Job: carry a turning cap on a puzzle cube, join it to its gear wheel and hold the magnet that an angle sensor reads.

Datum is the wheel's underside, heights positive outward.
- Wheel: 2 mm thick, pressed on, must not slip.
- Two plain bushes, bore 4.6 mm: one from -2.3 to 0, one from 3.7 to 6 mm. Their flanges face the wheel and take the thrust.
- Sensing magnet: 3 mm across, 2 mm thick, at the inner end. A circuit board lies at -2.3 mm.
- Coupling to the cap: starts at 6.4 mm and has room for a shaft end up to 9.4 mm high and 4 mm across. A 2 x 5 mm tapping screw holds it through a 1 mm floor.

Torque is up to 10.8 mN m, speed 150 rpm, inward push 30 N. 60,000 a year.

Flats, a collar and two blind holes on one small shaft would take several cuts on a lathe. Die-cast zinc gives them in one shot, and it holds the screw's thread better than plastic would.

The journals are 4.5 mm, which leaves 0.1 mm of play. The wheel sits on a 5.4 mm seat with flats 4.7 mm apart, so torque goes through the flats. A 6.2 mm collar above the wheel ends at 3.5 mm, 0.2 mm short of the upper flange. An inward push goes through the seat's shoulder and the wheel into the lower bush. The mould parts under this collar, so no seam lies on a journal.

The outer end has flats 3.3 mm apart with 1 degree of taper as draft. It meets the coupling's floor at 9.4 mm, and the screw clamps the two together there. The taper can't take up slack between the flats, so their fit has to come from the moulds. The pilot is 1.8 mm wide and 4.8 mm deep for 4 mm of thread. The magnet is glued into a 3.1 mm pocket, inside a 0.7 mm wall.

CAD program (build123d, mm):

```python
"""Spindle."""

from build123d import *

OVERALL = 76  # across opposite caps
CAP_WALL = 1.2
CORE = 47
DRAFT = 1
PLAY = 0.2  # running fits between mouldings, across and along
SLIP = 0.1  # locating and glued fits, and the bearings
SCREW_SPARE = 0.8
PLATE_T = 1.2
NECK_H = 6.8
WHEEL_T = 2
JOURNAL_D, SEAT_D, SEAT_FLATS, COLLAR_D, STUB_D, STUB_FLATS = 4.5, 5.4, 4.7, 6.2, 4, 3.3  # the zinc spindle
BUSH_L = 1.5
BUSH_FLANGE_T = 0.8
SENSING_D, SENSING_T = 3, 2  # two-pole magnet in the spindle's end, 50 mT at the angle sensor
CROSS_H = 5.8
CROSS_FLOOR = 1
CENTRE_L, CENTRE_PILOT, HEAD_ROOM = 5, 1.8, 1.8
FACE_Z = CORE / 2
MOUNT_Z = FACE_Z - PLATE_T
BUSH_Z = MOUNT_Z + BUSH_L  # the lower bush's flange lies here
WHEEL_Z = BUSH_Z + BUSH_FLANGE_T
LED_Z = MOUNT_Z + NECK_H
CEILING_Z = OVERALL / 2 - CAP_WALL
CROSS_Z = CEILING_Z - CROSS_H
HEAD_Z = CEILING_Z - HEAD_ROOM  # the centre screw's seat
STUB_Z = CROSS_Z - PLAY
UP = (Align.CENTER, Align.CENTER, Align.MIN)
DOWN = (Align.CENTER, Align.CENTER, Align.MAX)


def level(z):
    return Plane.XY.offset(z)


def two_flats(across, d):
    with BuildSketch(mode=Mode.PRIVATE) as section:
        Circle(d / 2)
        Rectangle(d, across, mode=Mode.INTERSECT)
    return section.sketch


collar, stub, top = LED_Z - BUSH_FLANGE_T - PLAY - WHEEL_Z, STUB_Z - WHEEL_Z, HEAD_Z - CROSS_FLOOR - WHEEL_Z
with BuildPart() as spindle:
    with Locations((0, 0, -SENSING_T)):
        Cylinder(JOURNAL_D / 2, SENSING_T + stub, align=UP)
    chamfer(spindle.edges().filter_by(GeomType.CIRCLE), 0.1)
    extrude(level(WHEEL_T) * two_flats(SEAT_FLATS, SEAT_D), -WHEEL_T, taper=DRAFT)
    with BuildSketch(level(WHEEL_T)):
        Circle(COLLAR_D / 2)
    extrude(amount=collar - WHEEL_T, taper=2 * DRAFT)
    extrude(level(stub) * two_flats(STUB_FLATS, STUB_D), top - stub, taper=DRAFT)  # flats for the coupling, with draft; the screw clamps it on the end face
    chamfer(spindle.edges().group_by(Axis.Z)[-1], 0.1)
    with BuildSketch(level(top)):
        Circle(CENTRE_PILOT / 2)
    extrude(amount=CROSS_FLOOR - CENTRE_L - SCREW_SPARE, taper=DRAFT, mode=Mode.SUBTRACT)
    Cylinder((SENSING_D + SLIP) / 2, SENSING_T, align=DOWN, mode=Mode.SUBTRACT)

result = spindle.part
```
